- Front panel of a benchtop laboratory instrument, wiped with ethanol; 400 a year.
- Datum: x from the centreline, z from the bench, depth forward from the cover's front flange.
- Cover: 435 wide, z 20 to 380. M4 screws from behind at (±205, 44), (±205, 362), (100, 367.5).
- Plate door: x -140 to 22, z 138 to an arch of R690 peaking at z 231 at x 27.5. Its frame's face is at depth 30.
- A presented plate's rear edge stands at depth 72; stay behind it.
- Filter sets and lamp come out through x -151 to -20 and x 102 to 143.5, z 40 to 112.
- Service door: 327 wide, top at z 122.5, 15 N load. Hinge screws 2.9 at x ±90 and ±103, z 28, depth 32.5; magnet 5 x 2 at (42, 113), depth 33.5.
- Rocker cut-out 13 x 19.4 at (-191, 60); M12 button at (-191, 92); both need a 2 mm panel.
- Base plate's front edge: depth 21.
- Deck: x ±195, z 118 to 124, front edge at depth 29. The plate door's frame stands on it, x -152 to 40.

One piece must join a large visible face to seats at several depths. Injection-moulded ABS gives the face, sleeves and bosses together; paint covers it. Walls are 3 mm with 1° draft, but only 1.6 mm under the groove that runs across the face at z 230, right of the plate opening.

The face bows at R1020 to a depth of 66 mm, 6 mm behind the presented plate. Left of x 27.5 and above z 178 it steps back to a depth of 37.5 mm, at R865. The plate opening runs through as a sleeve that ends at depth 31, 1 mm ahead of the door frame, and clears the door by at least 4 mm at the sides.

A recess 330 mm wide takes the service door. The back of its floor, at depth 30.5, is 1.5 mm ahead of the deck and only 0.5 mm ahead of the door frame. Two windows in its floor let the filter sets and lamp out. The panel is 2 mm thick at the rocker and button, as they ask.

Five bosses hold heat-set M4 inserts, which take the cover's screws. Their holes are 5.6 mm at the mouth, as common M4 inserts ask; 5 mm would be 0.6 mm too tight. The bosses are 10 mm wide there, which leaves a wall of 2.2 mm; at 8.8 mm it would be only 1.6 mm. The hinge screws get 2.3 mm pilot holes 9 mm deep. Their 6 mm bosses end at depth 22.5, 1.5 mm clear of the base plate.

The model, in build123d:

```python
"""Fascia. Its front faces -y: a depth d in the brief is y = -d here."""

import math
from functools import cache
from build123d import *

X, Y, Z = Vector(1, 0, 0), Vector(0, 1, 0), Vector(0, 0, 1)
SIDES = (-1, 1)
CUT = Mode.SUBTRACT
STANDING = (Align.CENTER, Align.CENTER, Align.MIN)
HALF = 217.5
BOTTOM = 20
TOP = 380
MIDDLE = (BOTTOM + TOP) / 2
MAGNET = (5, 2)
WALL, DRAFT = 3, 1
BOW, BOW_R = 66, 1020
STEP_BOW, STEP_BOW_R, STEP_APEX = 37.5, 865, 170
STEP_X, LEDGE_Z, GROOVE_Z = 27.5, 178, 230
NOTCH_X, NOTCH_Z, ARCH_Z, ARCH_R = -145, 135, 235, 690
RECESS_HALF = 165
RECESS_Z = 124
RECESS_Y = -33.5
WINDOWS, WINDOW_Z, WINDOW_Y = ((-154, -7), (92, 146)), (39, 114), -26
SWITCH_X, ROCKER_Z, ROCKER_Y, BUTTON_Z, BUTTON_Y = -191, 60, -52, 92, -58
FASCIA_SCREWS = [(s * 205, 0, z) for s in SIDES for z in (44, 362)] + [(100, 0, 367.5)]
SERVICE_AXIS, HINGE_X, HINGE_Y, HINGE_SCREWS = (-43, 28), 116, -32.5, (13, 26)
CATCH = (42, RECESS_Y, 113)
DOOR_Y = -30
BASE_FRONT = -21


def seat(at, out=Z, x=None):
    return Location(Plane(origin=at, x_dir=x, z_dir=out))


def point(place, *at):
    return (place * Pos(*at)).position


BUTTON_AT = seat((SWITCH_X, BUTTON_Y, BUTTON_Z), -Y, X)
HINGES = [Pos(s * HINGE_X, HINGE_Y, SERVICE_AXIS[1]) * Rot(0, 90 + s * 90, 0) for s in SIDES]


def box(x0, x1, y0, y1, z0, z1, r=0, mode=Mode.ADD):
    """A block between those planes, its upright corners rounded by r."""
    with BuildSketch(Plane.XY.offset(z0)) as outline:
        with Locations(((x0 + x1) / 2, (y0 + y1) / 2)):
            RectangleRounded(abs(x1 - x0), abs(y1 - y0), r) if r else Rectangle(abs(x1 - x0), abs(y1 - y0))
    extrude(outline.sketch, z1 - z0, dir=Z, mode=mode)


def rods(points, d, length, way=Z, mode=Mode.ADD):
    with Locations(*[seat(p, way) for p in points]):
        Cylinder(d / 2, length, align=STANDING, mode=mode)


def holes(points, d, depth, way=-Z):
    rods(points, d, depth, way, CUT)


def prism(plane, corners, start, end, r=0, mode=Mode.ADD):
    with BuildSketch(plane.offset(start)) as outline:
        Polygon(*corners, align=None)
        if r:
            fillet(outline.vertices(), r)
    extrude(outline.sketch, end - start, dir=plane.z_dir, mode=mode)


def bowed(front, radius=BOW_R, apex=MIDDLE):
    """All that lies behind a face which stands out to y = -front at the height apex."""
    sag = radius - math.sqrt(radius ** 2 - 240 ** 2)
    with BuildPart() as body:
        with BuildSketch(Plane.YZ):
            with BuildLine():
                arc = ThreePointArc((sag - front, apex - 240), (-front, apex), (sag - front, apex + 240))
                Polyline(arc @ 1, (40, apex + 240), (40, apex - 240), arc @ 0)
            make_face()
        extrude(amount=HALF + 60, both=True)
    return body.part


def panel(x0, x1, z0, z1, grow=0, r=0):
    """An upright outline, as (x, z)."""
    with BuildSketch() as outline:
        with Locations(((x0 + x1) / 2, (z0 + z1) / 2)):
            Rectangle(x1 - x0 + 2 * grow, z1 - z0 + 2 * grow)
        if r:
            fillet(outline.vertices(), r + grow)
    return outline.face()


def arched(x0, x1, z0, crown, grow=0, r=0):
    """The outline of the plate door and its opening: the arch is highest at the fascia's step."""
    top = lambda x: (x, crown - ARCH_R + math.sqrt((ARCH_R + grow) ** 2 - (x - STEP_X) ** 2))
    with BuildSketch() as outline:
        with BuildLine():
            arc = ThreePointArc(top(x0 - grow), top((x0 + x1) / 2), top(x1 + grow))
            Polyline(arc @ 1, (x1 + grow, z0 - grow), (x0 - grow, z0 - grow), arc @ 0)
        make_face()
        if r:
            fillet(outline.vertices(), r + grow)
    return outline.face()


def drafted(outline, y0, y1, draft=DRAFT):
    """An upright outline drawn from y0 to y1, narrowing as it goes."""
    face = Plane.XZ.offset(-y0) * outline
    return Solid.extrude_taper(face if face.normal_at().Y * (y1 - y0) > 0 else -face, Y * (y1 - y0), draft)


def disc(x, z, d):
    return Pos(x, z) * Face(Wire.make_circle(d / 2))


@cache
def fascia_body(wall):
    """The fascia as a solid body; with a wall, the room behind it."""
    front = -BOW - 4
    with BuildPart() as body:
        add(drafted(panel(-HALF, HALF, BOTTOM, TOP, -wall), 0, front))
        add(bowed(BOW - wall, BOW_R - wall), mode=Mode.INTERSECT)
        step = drafted(panel(-HALF - 20, STEP_X, LEDGE_Z, TOP + 20, wall), front, 0)
        add(step - bowed(STEP_BOW - wall, STEP_BOW_R - wall, STEP_APEX), mode=CUT)
        add(drafted(arched(NOTCH_X, STEP_X, NOTCH_Z, ARCH_Z, wall), front, DOOR_Y - 1), mode=CUT)
        if not wall:
            fillet([e for e in body.edges() if e.bounding_box().min.Y < -1 and not e.is_interior], 1.2)
        add(drafted(panel(-RECESS_HALF, RECESS_HALF, 0, RECESS_Z, wall), front, RECESS_Y + wall), mode=CUT)
        for x0, x1 in WINDOWS:
            add(drafted(panel(x0, x1, *WINDOW_Z, wall, 6), RECESS_Y - 1, WINDOW_Y), mode=CUT)
        for s in SIDES:
            add(drafted(panel(s * (HINGE_X - 16) - 18, s * (HINGE_X - 16) + 18, 0, SERVICE_AXIS[1] + 7.5, wall), RECESS_Y - 1, HINGE_Y + wall), mode=CUT)
        floor = wall and 2  # the switches take a thinner panel
        add(drafted(panel(SWITCH_X - 10, SWITCH_X + 10, ROCKER_Z - 13, ROCKER_Z + 13, floor, 1), front, ROCKER_Y + floor), mode=CUT)
        add(drafted(disc(SWITCH_X, BUTTON_Z, 18 + 2 * floor), front, BUTTON_Y + floor), mode=CUT)
        if not wall:
            prism(Plane.YZ, [(front, GROOVE_Z - 4), (1.8 - BOW, GROOVE_Z - 1.5), (1.8 - BOW, GROOVE_Z + 1.5), (front, GROOVE_Z + 4)], 0, HALF, mode=CUT)
            holes([point(p, x, 0, 0) for p in HINGES for x in HINGE_SCREWS], 2.3, 9, Y)
            holes([CATCH], MAGNET[0] + 0.1, MAGNET[1], Y)
    return body.part


with BuildPart() as fascia:
    add(fascia_body(WALL))
    for x, _, z in FASCIA_SCREWS:  # bosses for the inserts, 10 wide at the mouth
        add(drafted(disc(x, z, 11.2), -BOW, 0, 0.5), mode=CUT)
        add(drafted(disc(x, z, 5.6), 0, -BOW, 0.5) & fascia_body(WALL))
    for x, _, z in [*(point(p, x, 0, 0) for p in HINGES for x in HINGE_SCREWS)]:
        add(drafted(disc(x, z, 6), RECESS_Y, BASE_FRONT - 1.5), mode=CUT)
    add(drafted(disc(*CATCH[::2], 9), RECESS_Y, DOOR_Y + 0.5), mode=CUT)
room = fascia.part
with BuildPart() as fascia:
    add(fascia_body(0))
    add(room, mode=CUT)
    box(SWITCH_X - 6.5, SWITCH_X + 6.5, ROCKER_Y, ROCKER_Y + 2, ROCKER_Z - 9.7, ROCKER_Z + 9.7, mode=CUT)
    holes([BUTTON_AT.position], 12.2, 2, Y)

result = fascia.part
```
